The operator of a bench pipettor lowers its head by pressing a palm on the top of an upright grip, with up to 50 N, and may pull up on the same grip with 100 N; this cap gives the palm a seat and keeps the fist from sliding off. The grip is an aluminium bar 20 mm in diameter, its end threaded M8 to a depth of 18 mm. A lever squeezed toward the grip comes to 22 mm from the grip's axis at the level of the cap, which is wiped with 70% ethanol and needed 300 times a year.

A bare 20 mm bar end would press into the palm, so the cap spreads to 39 mm and gives almost four times the area. Its top is a low dome, 13.5 mm above the grip. The rim stays about 2.5 mm clear of the squeezed lever.

The underside starts at the grip's own 20 mm and flares out in an arc, so the upper edge of the fist meets a curve and no step.

An M8 stud, 12 mm long, is turned in one piece with the cap. A relief at its root lets the cap seat flat on the grip. If 100 N pulled at the very rim and the 6.25 mm relief took all the bending, it would see 100 x 19.5 / 24 = 81 MPa, well within 6061-T6.

Everything is round about one axis, so it is turned: stud and flare first, then the dome. Black anodising stands up to the wiping.

The model, in CadQuery:

```python
"""Grip cap."""

import cadquery as cq

GRIP_D = 20
PITCH = {3: 0.5, 4: 0.7, 5: 0.8, 6: 1, 7: 0.5, 8: 1.25, 12: 1.5}
DOME_R = (19.5**2 + 3**2) / (2 * 3)  # 3 high over the rim


def stud(d, length):
    """Corners of a threaded stud under z = 0, with its chamfer and relief."""
    root, relief = d / 2 - 0.7 * PITCH[d], 1.5 if d < 8 else 2
    return [(0, -length), (root, -length), (d / 2, d / 2 - root - length), (d / 2, -relief), (root, -relief), (root, 0)]


result = (
    cq.Workplane("XZ")
    .polyline([(0, 13.5), *stud(8, 12), (GRIP_D / 2, 0)])
    .radiusArc((17, 7), 8)
    .lineTo(19.5, 7.5)
    .lineTo(19.5, 10.5)
    .radiusArc((0, 13.5), -DOME_R)
    .close()
    .revolve(360, (0, 0, 0), (0, 1, 0))
)
```
